A robot's hollow forearm has a service window, through which a fitter reaches the cable clamp and plugs. We need its cover.

- The seat is flat, in a recess shaped as a four-arc oval: 225 × 131 mm, with ends of 46.5 mm radius.
- The window in its middle is 176 × 76 mm with 37 mm corners. Its edge is 12 mm thick; cables run right behind it.
- Eight M4 holes, threaded 8.5 mm deep, lie at (±97, ±25) and (±35, ±55) from the centre.
- A foam gasket, 4 mm wide and 3 mm thick, runs round the window with its inner edge 2 mm outside it. It needs 1 mm of squeeze.
- People work beside the arm: no sharp edges, and a push of 150 N by hand anywhere must do no harm.
- Dust and drips. The arm lifts this part, so keep it light.
- Yearly need: 40.

The recess gives the outline. I leave 0.5 mm all round, which makes the cover 224 × 130 mm. Printed PA12 is light and gives the groove, skirt and raised panel in one piece without a mould.

The rim is 5.5 mm thick, with its edge rounded to 1.5 mm. Inside the screws the panel rises to 8 mm, with a bevelled edge. A 150 N push in the middle, taken by a strip 30 mm wide across an 89 mm span, gives 150 × 89 / 4 / 320 mm³ ≈ 10 MPa, far below the nylon's strength.

A skirt with a 3 mm wall finds the window with 1 mm to spare on each side, and a rib joins its long sides. Both are 10 mm deep, so they stay within the window's 12 mm edge and off the cables.

The gasket's groove is 2 mm deep, for the 1 mm squeeze. Eight counterbores leave 3 mm under the screw heads.

The model, in CadQuery:

```python
"""Oval cover."""

import cadquery as cq

CLEARANCE = {3: 3.4, 4: 4.5, 5: 5.5, 6: 6.6, 8: 9, 10: 11, 12: 13.5, 16: 17.5}

OVAL_A = 112
OVAL_B = 65
OVAL_END = 46
OVAL_SCREWS = [(x * i, y * j) for x, y in ((97, 25), (35, 55)) for i in (1, -1) for j in (1, -1)]
CAP_M = 4


def oval_plate(more, low, high):
    """A plate with the four-arc oval as its outline, grown by more."""
    centre = OVAL_A - OVAL_END
    side = (centre ** 2 + OVAL_B ** 2 - OVAL_END ** 2) / (2 * (OVAL_B - OVAL_END))
    reach = (OVAL_END + more) / (side - OVAL_END)
    x, y = centre * (1 + reach), (side - OVAL_B) * reach
    a, b = OVAL_A + more, OVAL_B + more
    return (
        cq.Workplane("XY", origin=(0, 0, low))
        .moveTo(x, -y)
        .threePointArc((a, 0), (x, y))
        .threePointArc((0, b), (-x, y))
        .threePointArc((-a, 0), (-x, -y))
        .threePointArc((0, -b), (x, -y))
        .close()
        .extrude(high - low)
    )


OVAL_WINDOW = (176, 76, 37)  # length, width, corner radius
SHELL, HEAD_SEAT, HEAD_ROOM = 3, 3, 7.6  # wall; floor and diameter of a screw's counterbore
GASKET_GROOVE = 2
GASKET_W = 4
GASKET_PLAY = 0.7
OVAL_T = 5.5
OVAL_RIM = 12
OVAL_RAISED = 2.5


def window_block(more, height):
    """A block with the window's outline, grown by more."""
    length, width, radius = OVAL_WINDOW
    return (
        cq.Workplane("XY")
        .rect(length + 2 * more, width + 2 * more)
        .extrude(height)
        .edges("|Z")
        .fillet(radius + more)
    )


plate = oval_plate(0, 0, OVAL_T).faces(">Z").edges().fillet(1.5)
raised = (
    oval_plate(-OVAL_RIM, OVAL_T, OVAL_T + OVAL_RAISED)
    .faces(">Z")
    .edges()
    .chamfer(OVAL_RAISED - 0.5)
)
groove = window_block(2 + GASKET_W + GASKET_PLAY, GASKET_GROOVE).cut(
    window_block(2 - GASKET_PLAY, GASKET_GROOVE)
)

# stiffens it, and finds the window
collar = window_block(-1, -10).cut(window_block(-1 - SHELL, -10))
rib = cq.Workplane("XY").rect(SHELL, OVAL_WINDOW[1] - 4).extrude(-10)

cover = plate.union(raised).cut(groove).union(collar.union(rib))
cover = (
    cover.copyWorkplane(cq.Workplane("XY", origin=(0, 0, OVAL_T)))
    .pushPoints(OVAL_SCREWS)
    .cboreHole(CLEARANCE[CAP_M], HEAD_ROOM, OVAL_T - HEAD_SEAT)
)

result = cover
```
